Please design the circuit board that is also the body of a small two-wheeled line-following car. Datum: nose tip on the centreline, x rearward, y sideways.

- Nose: an M5 skid screw at x 9.
- Motors at (87.5, ±18): a 6.15 mm boss to be centred, and 1.7 mm screws 6.2 mm either side in y.
- Axle line at x 74.5, 8.4 mm below the board. Its bearing blocks take 2.2 mm screws at y ±6.5 and ±26.5, and have 1.95 mm locating pegs 10 mm ahead of these.
- Gears 22 mm in diameter and 2 mm wide on that line, at y ±18, rise through the board.
- Wheels 25 mm in diameter fill y 32.1 to 36.
- Battery holder, 57.5 mm across by 31 mm, centred at x 50.7.
- Leaded parts follow the circuit's placement list: 0.5 mm leads, thicker trimmer and switch pins, stripped wires that measure 1.1 mm over their insulation.

A hand may press 100 N on either cell, 7.4 mm ahead of or behind the holder's centre. Stay within 120 x 85 mm. 50,000 a year, indoors.

The board must carry the drive and take a hand's push. I choose FR4, 1.6 mm thick, drilled and routed, 104 x 72 mm.

The waist is 58 mm wide. That clears each wheel by 3.1 mm and still carries the whole holder. With 100 N over the front cell the moment is 100 x 34.3 x 31.2 / 65.5 = 1,630 N mm, and 58 x 1.6² / 6 = 24.7 mm³ gives 66 MPa, which FR4 bears easily.

At the underside a gear is 14.2 mm long, so its slot is 17 x 4 mm: 1.4 mm free at each end and 1 mm at each side.

Holes that locate are close: 6.25 mm for the motor's boss and 2.0 mm for the pegs. Holes that only pass a screw are 5.3, 2.3 and 1.9 mm. Leads get 0.8 mm, and thicker pins and stripped wires 1.0 mm. The tail has a 20 mm wide bay and a 2 mm hole in each ear.

The part in build123d (millimetres):

```python
"""Chassis board."""

from math import sqrt
from build123d import *

BOARD_L = 104
BOARD_W = 72
BOARD_T = 1.6
NOSE_R = 55
WING_R = 3.5
WING_BLEND_R = 6
WAIST_W = 58
EAR_X = 91.5
EAR_ROOT_R = 3.5
EAR_TIP_R = 0.5
TAIL_R = 2.5
EAR_HOLE_D = 2
EAR_HOLE = (98, 31)
BAY_W = 20
BAY_DEPTH = 5
BAY_SHOULDER_R = 3.5
BAY_CORNER_R = 1
SLOT_L = 17
SLOT_W = 4
SLOT_R = 1
LEAD_HOLE_D = 0.8
PIN_HOLE_D = 1
SKID_X = 9
SKID_HOLE_D = 5.3
MODULE = 0.5
GEAR_TEETH = 42
WORM_PITCH_D = 5  # the 5 mm worm, 6.2 over its thread
CENTRE_DISTANCE = (MODULE * GEAR_TEETH + WORM_PITCH_D) / 2
SLEEVE_YS = (26.5, 6.5)
PEG_REACH = 10  # ahead of the axle, under the battery holder
PEG_HOLE_D = 2
SLEEVE_HOLE_D = 2.3
AXLE_X = 74.5
DRIVE_Y = 18  # gears, worms and motors
MOTOR_X = AXLE_X + CENTRE_DISTANCE
MOTOR_BOSS_D = 6.15
MOTOR_HOLE_D = MOTOR_BOSS_D + 0.1  # centres the boss
MOTOR_SCREW_SPAN = 12.4
MOTOR_SCREW_HOLE_D = 1.9
PITCH = 2.54
LAMP_AT = (5.6, 10.5)
SENSOR_AT = (11.3, 10.5)
SENSOR_PITCH = 3.4
CAPACITOR_AT = (6.3, 17)
CAPACITOR_PITCH = 2
LAMP_RESISTOR_AT = (11.7, 22)
SIGNAL_RESISTOR_AT = (15.7, 22)
SENSOR_RESISTOR_AT = (15.8, 8.5)
BASE_RESISTOR_AT = (30.2, 17.3)
RESISTOR_PITCH = 3 * PITCH
SIGNAL_LED_AT = (15.2, 32.3)
TRIMMER_AT = (21.4, 9)
TRIMMER_PITCH = 5
TRANSISTOR_AT = (24.2, 21.5)
COMPARATOR_X = 30
DIP_ROWS = 3 * PITCH
SWITCH_X = MOTOR_X  # between the motors
SWITCH_PINS = (2.5, 5)
BATTERY_PLUS_PAD = (33.6, 26)
BATTERY_MINUS_PAD = (33.6, 23)
MOTOR_PAD_X = 68.5
MOTOR_PLUS_PAD_Y = 9.4
MOTOR_MINUS_PAD_Y = 12.4
LEFT, RIGHT = SIDES = (-1, 1)
TRIMMER_PINS = [(-TRIMMER_PITCH / 2, TRIMMER_PITCH / 2), (TRIMMER_PITCH / 2, 0), (-TRIMMER_PITCH / 2, -TRIMMER_PITCH / 2)]


def both(at):
    """A place on the left and on the right."""
    return [(at[0], side * at[1]) for side in SIDES]


def board_outline():
    wing_y = BOARD_W / 2 - WING_R
    wing = Vector(NOSE_R - sqrt((NOSE_R - WING_R) ** 2 - wing_y**2), wing_y)
    blend_y = WAIST_W / 2 + WING_BLEND_R
    blend = Vector(wing.X + sqrt((WING_R + WING_BLEND_R) ** 2 - (blend_y - wing_y) ** 2), blend_y)
    nose_end = wing + (wing - Vector(NOSE_R, 0)).normalized() * WING_R
    wing_end = wing + (blend - wing).normalized() * WING_R
    waist = (blend.X, WAIST_W / 2)
    corners = {
        (EAR_X, WAIST_W / 2): EAR_ROOT_R,
        (EAR_X, BOARD_W / 2): EAR_TIP_R,
        (BOARD_L, BOARD_W / 2): TAIL_R,
        (BOARD_L, BAY_W / 2): BAY_SHOULDER_R,
        (BOARD_L - BAY_DEPTH, BAY_W / 2): BAY_CORNER_R,
    }
    with BuildSketch() as outline:
        with BuildLine():
            RadiusArc((0, 0), nose_end, NOSE_R)
            RadiusArc(nose_end, wing_end, WING_R)
            RadiusArc(wing_end, waist, -WING_BLEND_R)
            Polyline(waist, *corners, (BOARD_L - BAY_DEPTH, 0), (0, 0))
        make_face()
        for corner, radius in corners.items():
            fillet(outline.vertices().sort_by_distance((*corner, 0))[0], radius)
        mirror(about=Plane.XZ)
        with Locations(*both((AXLE_X, DRIVE_Y))):
            RectangleRounded(SLOT_L, SLOT_W, SLOT_R, mode=Mode.SUBTRACT)
    return outline.sketch


BOARD_HOLES = [
    (SKID_HOLE_D, [(SKID_X, 0)]),
    (SLEEVE_HOLE_D, [at for y in SLEEVE_YS for at in both((AXLE_X, y))]),
    (PEG_HOLE_D, [at for y in SLEEVE_YS for at in both((AXLE_X - PEG_REACH, y))]),
    (MOTOR_HOLE_D, both((MOTOR_X, DRIVE_Y))),
    (MOTOR_SCREW_HOLE_D, [(x, y + way * MOTOR_SCREW_SPAN / 2) for x, y in both((MOTOR_X, DRIVE_Y)) for way in (-1, 1)]),
    (EAR_HOLE_D, both(EAR_HOLE)),
]

with BuildPart() as board:
    extrude(board_outline(), BOARD_T)
    for diameter, places in BOARD_HOLES:
        with Locations(*places):
            Hole(diameter / 2)
    for at in (LAMP_RESISTOR_AT, SIGNAL_RESISTOR_AT, SENSOR_RESISTOR_AT, BASE_RESISTOR_AT):
        with Locations(*both(at)), GridLocations(0, RESISTOR_PITCH, 1, 2):
            Hole(LEAD_HOLE_D / 2)
    for at, pitch in ((LAMP_AT, PITCH), (SIGNAL_LED_AT, PITCH), (SENSOR_AT, SENSOR_PITCH)):
        with Locations(*both(at)), GridLocations(0, pitch, 1, 2):
            Hole(LEAD_HOLE_D / 2)
    with Locations(*both(CAPACITOR_AT)), GridLocations(CAPACITOR_PITCH, 0, 2, 1):
        Hole(LEAD_HOLE_D / 2)
    with Locations(*both(TRANSISTOR_AT)), GridLocations(PITCH, 0, 3, 1):
        Hole(LEAD_HOLE_D / 2)
    with Locations((COMPARATOR_X, 0)), GridLocations(PITCH, DIP_ROWS, 4, 2):
        Hole(LEAD_HOLE_D / 2)
    with Locations(*both(TRIMMER_AT)), Locations(*TRIMMER_PINS):
        Hole(PIN_HOLE_D / 2)
    with Locations((SWITCH_X, 0)), GridLocations(*SWITCH_PINS, 3, 2):
        Hole(PIN_HOLE_D / 2)
    with Locations(BATTERY_PLUS_PAD, BATTERY_MINUS_PAD, *both((MOTOR_PAD_X, MOTOR_PLUS_PAD_Y)), *both((MOTOR_PAD_X, MOTOR_MINUS_PAD_Y))):
        Hole(PIN_HOLE_D / 2)

result = board.part
```
